- Floor of a balance's glass draught shield; keeps a 10 ml spill from the cell below.
- Datum: x from centre line, y rearward, z from bench.
- Housing top: z 72.5, 197 mm wide, y −10 to 246; screws (±72, 32), (±72, 158). Chimney 52 mm across, to z 81.7, at pan axis (0, 89).
- Pan support: 10 mm hub, skirt of 27 mm bore down to z 94.5, sinking 2 mm. Draught ring: 24 mm hole.
- Floor plate: z 89.5, x ±86, y 9.5 to 171; 24 mm hole at pan axis, 20 mm finger holes at (±26, 89). Earth spring, 6.5 mm, at (82, 135).
- Side doors: 3 mm glass, 0.38 kg, x 91 to 94, on edge at z 87; y 3 to 199, sliding back 142 mm under 3 N. Inner plate ends at y 16.5, above z 94.5.
- Front pane: y 3.2 to 6.2, foot 174 mm wide, z 87.
- Posts: z 89.5, y 172 to 245; M4 rods (±82.5, 194), (±82.5, 228).
- Ethanol wiping; 8,000 yearly.

Spills and sliding glass shape this part. I mould it in glass-filled PBT, which stands ethanol and takes gutter, tracks and stops in one shot.

Round the pan's axis lies a gutter 76 mm across and 5 mm deep. It holds 0.785 x (76² − 23.5²) x 5 = 20 ml, twice the spill. Inside it a collar, 23 mm across at its top, passes through the draught ring and ends at z 97.5, 3 mm up inside the support's skirt, so drips fall outside it.

Each door stands on a flat track between the deck's edge and two outer lugs, with 0.3 to 0.5 mm of play on either side. At a friction of 0.3 it needs 0.3 x 0.38 x 9.81 = 1.1 N. A block at y 158.5 stops the door's inner plate after 142 mm. The door's centre is then at y 243, still over the track, which ends at 245.7.

The screws to the housing lie in wells under the floor plate. The earth spring's hole is a weak spot: liquid that runs over the plate's edge can reach it.

The part in FreeCAD (millimetres):

```python
"""Shield base."""

from math import radians, sin, tan
import FreeCAD as App
import Part
from FreeCAD import Vector

housing_z = 72.5
rear_y = 247
wall = 2.5
inside_r, root_r = 1.2, 0.6  # inside corners of the mouldings: between walls, and at ribs and bosses
well_at = [(s * x, y) for x, y in ((60, 12), (82, 135)) for s in (-1, 1)]
shield_x, shield_y, ledge_z, track_z, deck_z = 98.6, -10, 83, 87, 89.5
deck_x = 90.5
collar_d = 23
collar_z = 97.5
gutter_d = 76
gutter_z = 84.5
deck_screws = [(s * 72, y) for y in (32, 158) for s in (-1, 1)]
glass, play, cap_t = 3, 0.3, 3
door_x = 91
pane_y = cap_t + 0.2
rail_y = pane_y + glass + 0.2
post_in = 75.5
post_wall = 2
rod_x = 82.5
rod_y = (194, 228)
sill_x = 87.3
handle_w = 10
handle_y = 6.5
side_travel = 142
pan_y = 89
earth_at = well_at[3]
earth_d = 6.5


def outline(corners, z):
    """A wire through rounded corners (x, y, radius) at the height z."""
    points = [Vector(x, y, z) for x, y, radius in corners]
    count = len(corners)
    arcs = []
    for i, (x, y, radius) in enumerate(corners):
        p = points[i]
        a = (points[i - 1] - p).normalize()
        b = (points[(i + 1) % count] - p).normalize()
        half = a.getAngle(b) / 2
        reach = radius / tan(half)
        middle = p + (a + b).normalize() * (radius / sin(half) - radius)
        arcs.append((p + a * reach, middle, p + b * reach))
    edges = []
    for i, arc in enumerate(arcs):
        edges.append(Part.Arc(*arc).toShape())
        edges.append(Part.LineSegment(arc[2], arcs[(i + 1) % count][0]).toShape())
    return Part.Wire(edges)


def oblong(x, y0, y1, z, r0=0.5, r1=None):
    r1 = r1 or r0
    return outline([(x, y0, r0), (x, y1, r1), (-x, y1, r1), (-x, y0, r0)], z)


def loft(wires):
    return Part.makeLoft(wires, True, True)


def drafted(x, y0, y1, z, high, draft=2):
    """A drafted oblong block on the plane z."""
    lean = high * tan(radians(draft))
    return loft([oblong(x, y0, y1, z), oblong(x - lean, y0 + lean, y1 - lean, z + high, 0.5 - lean)])


def peg(d, z0, z1, draft=1.0, tip_r=0):
    """A boss or core pin, d across at its tip z1 and wider by its draft at its root z0."""
    high = abs(z1 - z0)
    piece = Part.makeCone(d / 2 + high * tan(radians(draft)), d / 2, high,
                          Vector(0, 0, z0), Vector(0, 0, 1 if z1 > z0 else -1))
    if tip_r:
        piece = piece.makeFillet(tip_r, [e for e in piece.Edges if abs(e.CenterOfMass.z - z1) < 0.01])
    return piece


def placed(piece, points):
    return [piece.translated(Vector(x, y, 0)) for x, y in points]


def mirrored(piece):
    """A piece and its mirror image."""
    return [piece, piece.mirror(Vector(0, 0, 0), Vector(1, 0, 0))]


def pad(x0, x1, y0, y1, z, high, draft=1.0):
    """A drafted rib or block on the plane z, and its mirror image."""
    wires = []
    for h in (0, high):
        i = h * tan(radians(draft))
        corners = [(x0 + i, y0 + i), (x1 - i, y0 + i), (x1 - i, y1 - i), (x0 + i, y1 - i), (x0 + i, y0 + i)]
        wires.append(Part.makePolygon([Vector(x, y, z + h) for x, y in corners]))
    return mirrored(loft(wires))


def shield_room():
    x, y0, y1 = shield_x - wall, shield_y + wall, rear_y - 0.9 - wall
    room = loft([oblong(x, y0, y1, housing_z, 5.5, 4.5),
                 oblong(x - 0.2, y0 + 0.2, y1 - 0.2, ledge_z - 1.5, 5.3, 4.3),
                 oblong(x - 3.2, y0 + 9, y1 - 1, track_z - wall, 2)])
    room = room.makeFillet(inside_r, [e for e in room.Edges
                                      if e.BoundBox.ZLength < 0.01 and e.CenterOfMass.z > housing_z + 1])
    deck = loft([oblong(deck_x + 1.2, rail_y - 0.3, y1 - 0.4, ledge_z - 1.5, 2.6),
                 oblong(deck_x - wall, rail_y + 3, y1 - 0.7, deck_z - wall, 1.5)])
    deck = deck.makeFillet(inside_r, [e for e in deck.Edges if abs(e.CenterOfMass.z - (deck_z - wall)) < 0.01])
    return room.fuse(deck).removeSplitter()


def door_lug(x, y, w, l, z):
    """A lug's outline; its rear end leads the closing door in."""
    return outline([(x, y - l / 2, 0.4), (x + w, y - l / 2, 0.4), (x + w, y + l / 2, 0.4),
                    (x + 1.3, y + l / 2, 0.4), (x, y, 3)], z)


def pilots(z, high):
    """Ribs that enter the posts' hollows and locate them."""
    return [rib for x in (post_in + post_wall + 0.2, deck_x - post_wall - 1.6)
            for rib in pad(x, x + 1.4, rod_y[0] + 6, rod_y[1] - 6, z, high, 3)]


def rings(shape, z, r_min, r_max):
    """The circular edges at the height z with a radius between r_min and r_max."""
    return [e for e in shape.Edges
            if abs(e.CenterOfMass.z - z) < 0.01 and e.BoundBox.ZLength < 0.01
            and isinstance(e.Curve, Part.Circle) and r_min < e.Curve.Radius < r_max]


rods = [(s * rod_x, y) for s in (-1, 1) for y in rod_y]

y1, outside, door_stop = rear_y - 0.9, door_x + glass + play, handle_y + handle_w + side_travel
shield = loft([oblong(shield_x, shield_y, y1, housing_z, 8, 7),
               oblong(shield_x - 0.2, shield_y + 0.2, y1 - 0.2, ledge_z, 7.8, 6.8),
               oblong(outside + 0.3, 0.5, y1 - 0.4, track_z, 2)])
parts = [drafted(deck_x + 0.1, rail_y, y1 - 0.6, track_z, deck_z - track_z)]
parts.append(drafted(deck_x - 1, rail_y + 0.1, rail_y + 2.6, deck_z, 3.5))  # lip behind the front pane
# rib before the front pane; the doors pass it when they are drawn out
parts.append(Part.Face(oblong(deck_x - 0.2, 0.8, cap_t, track_z)).extrude(Vector(0, 0, 2)))
parts += pad(sill_x, deck_x - 0.2, 1.5, rail_y + 1, track_z, 2)
parts += pad(deck_x - 2.2, deck_x - 0.2, door_stop, door_stop + 8, deck_z, 7.5)  # stops of the side doors
parts += pilots(deck_z, 2.5)
for y, top in ((6.5, 92), (190, 94)):  # lugs that keep the doors on their tracks
    parts += mirrored(loft([door_lug(outside + lean, y, w, l, z)
                            for w, l, lean, z in ((4, 10, -0.1, ledge_z - 1), (2.4, 9, 0.1, top))]))
shield = shield.fuse(parts).removeSplitter()

# the lip's root is rounded into the floor, so that the pane stands flat
front = Vector(-sill_x, rail_y - 2 * root_r, track_z)
bottom = Vector(-sill_x, rail_y - root_r, track_z - root_r)
back = Vector(-sill_x, rail_y, track_z)
groove = Part.Wire([Part.Arc(front, bottom, back).toShape(), Part.LineSegment(back, front).toShape()])
shield = shield.cut(Part.Face(groove).extrude(Vector(2 * sill_x, 0, 0)))

room = shield_room()
room = room.cut(placed(peg(12, deck_z, housing_z), deck_screws)
                + placed(peg(gutter_d + 2 * wall, deck_z, gutter_z - wall, 3, inside_r + wall), [(0, pan_y)]))
room = room.makeFillet(inside_r, rings(room, deck_z - wall, 5, gutter_d))
shield = shield.cut(room).removeSplitter()

pan = [(0, pan_y)]
shield = shield.cut(placed(peg(gutter_d, deck_z, gutter_z, 3, inside_r), pan))
shield = shield.fuse(placed(peg(collar_d, gutter_z, collar_z), pan)).removeSplitter()
shield = shield.makeFillet(inside_r, rings(shield, gutter_z, collar_d / 2, collar_d))

holes = placed(peg(collar_d - 4, gutter_z - wall, collar_z), pan)
holes += placed(peg(earth_d + 0.8, deck_z - wall, deck_z), [earth_at])
holes += placed(peg(8, deck_z, housing_z + wall, tip_r=root_r), deck_screws)
holes += placed(peg(3.9, housing_z + wall, housing_z), deck_screws)
holes += placed(peg(4.4, deck_z - wall, deck_z), rods)
shield = shield.cut(holes).removeSplitter()

result = shield
Part.show(result)
```
